Two screw terminals on top of a current transformer must be guarded against touch, yet stay visible. Datum: the flat plinth they stand on, 60 x 30.5 mm, and its centre.
- Terminal screws at ±21 mm along the plinth; heads 8 mm across, tops 4.8 mm high with no lug fitted. Wires of 2.5 mm² leave at both ends.
- A central step, 28 mm long, 29 mm across and 3 mm high.
- On the step, a split springy post, 6.6 mm thick across the plinth and tapering lengthwise from 7 to 4.4 mm. Its barbs catch at 11.5 mm height and measure 7.8 mm over both. A 2 mm hole through it, at 8.8 mm, is for a sealing wire.
- Two keys at ±6.5 mm, 11 mm across the plinth, reaching 5 mm high.
- Goes on and comes off by hand, straight up. UL 94 V-0, 75 °C.
- Total height above the plinth: 30 mm at most. Annual need: 30,000.

Visibility and V-0 together lead to clear polycarbonate, moulded in a polished tool. Walls are 1.3 mm.

Two eight-sided hoods, 22 x 28.6 mm and 15 mm high, cover the terminals. A lower bridge joins them, so there is one part to fit and one to seal. Its top is at 11.5 mm, exactly where the post's barbs catch. The slot there is 6.6 x 6.8 mm; each barb overlaps it by 0.5 mm, which should hold yet still pull off by hand.

The bridge's inner walls pass the keys with 0.2 mm a side at the rim and, after draft, about 0.13 mm at the keys. The post has 0.1 mm a side in its slot, so in a sideways knock a prong touches first; it gives about 0.03 mm, and then the keys take the load. An apron fits over the step.

Arches 8 x 8 mm in the ends let the wires out but are too small for a finger. Narrow arches, 3.2 mm wide and 10 mm high, pass the sealing wire. All these openings run down to the rim, so the mould needs no slides.

The part in build123d (millimetres):

```python
"""Terminal cover."""

from math import radians, tan
from build123d import *

DEPTH = 36
DRAFT = 1
SHUT_OFF = 3
LEAD_IN = 30
PLAY = 0.2
FACE = DEPTH / 2
PLINTH_D = 30.5
STEP_W = 28
STEP_H = 3
POST_D = 6.6
POST_HOLE = 6.6
COVER_LEAD = 0.6
HOOD_X, HOOD_W, HOOD_D, HOOD_H = 19, 22, 28.6, 15
HOOD_CORNER, HOOD_EDGE, COVER_WALL = (4.5, 3), 1.3, 1.3
BRIDGE_D, BRIDGE_H = 14, 11.5
APRON_W, APRON_T = 27, 2
WIRE_ARCH, SEAL_ARCH = (8, 8), (3.2, 10)
UP = (Align.CENTER, Align.CENTER, Align.MIN)


def band(width, bottom, top, x=0, r=0):
    """A rectangle between two heights on the centre line, or a pair of them at +x and -x."""
    with BuildSketch() as sketch:
        with Locations(*[(at, (bottom + top) / 2) for at in sorted({-x, x})]):
            Rectangle(width, top - bottom)
        if r:
            fillet(sketch.vertices(), r)
    return sketch.sketch


def drafted(sketch, start, end, mode=Mode.ADD, draft=DRAFT):
    """Extrudes a sketch from z = start to z = end, narrowing on the way."""
    faces = [face if face.normal_at().Z > 0 else -face for face in sketch.faces()]
    solid = extrude(faces, abs(end - start), taper=draft, mode=Mode.PRIVATE)
    return add(Pos(Z=start) * (solid if end > start else solid.mirror(Plane.XY)), mode=mode)


def arch(width, height, length, x=0):
    """A round-topped opening along x that is open below, or a pair of them."""
    with BuildPart() as part:
        drafted(band(length, -width / 2, width / 2, x), 0, height, draft=SHUT_OFF)
        fillet(part.edges().group_by(Axis.Z)[-1].filter_by(Axis.X), width / 2 - height * tan(radians(SHUT_OFF)))
    return part.part


def hoods(inset=0):
    """Both eight-sided hoods of the cover as solids, drawn in by the inset."""
    w, d, (cx, cy) = HOOD_W / 2, HOOD_D / 2, HOOD_CORNER
    corners = [(w, cy - d), (w, d - cy), (w - cx, d), (cx - w, d)]
    with BuildPart() as part:
        with BuildSketch(mode=Mode.PRIVATE) as plan:
            with GridLocations(2 * HOOD_X, 0, 2, 1):
                Polygon(*corners, *[(-x, -y) for x, y in corners])
            if inset:
                offset(amount=-inset, kind=Kind.INTERSECTION)
        drafted(plan.sketch, 0, HOOD_H - inset)
        chamfer(part.edges().group_by(Axis.Z)[-1], HOOD_EDGE - inset / 2)
    return part.part


def cover_room():
    """The inside of the cover, with its openings for step, wires, post and sealing wire."""
    with BuildPart() as room:
        add(hoods(COVER_WALL))
        drafted(band(2 * HOOD_X, COVER_WALL - BRIDGE_D / 2, BRIDGE_D / 2 - COVER_WALL), 0, BRIDGE_H - COVER_WALL)
        drafted(band(STEP_W + 2 * PLAY, -PLINTH_D / 2, PLINTH_D / 2), 0, STEP_H + PLAY, draft=SHUT_OFF)
        drafted(band(STEP_W + 2 * (PLAY + COVER_LEAD), -FACE, FACE), 0, STEP_H, draft=LEAD_IN)
        Box(POST_HOLE, POST_D + PLAY, BRIDGE_H, align=UP)
        add(arch(*WIRE_ARCH, 2 * HOOD_X + HOOD_W + COVER_WALL))
        add(arch(*SEAL_ARCH, BRIDGE_D + COVER_WALL), rotation=(0, 0, 90))
    return room.part


with BuildPart() as cover:
    add(hoods())
    drafted(band(2 * HOOD_X, -BRIDGE_D / 2, BRIDGE_D / 2), 0, BRIDGE_H)
    drafted(band(APRON_W, -HOOD_D / 2, HOOD_D / 2), 0, STEP_H + APRON_T)
    add(cover_room(), mode=Mode.SUBTRACT)

result = cover.part
```
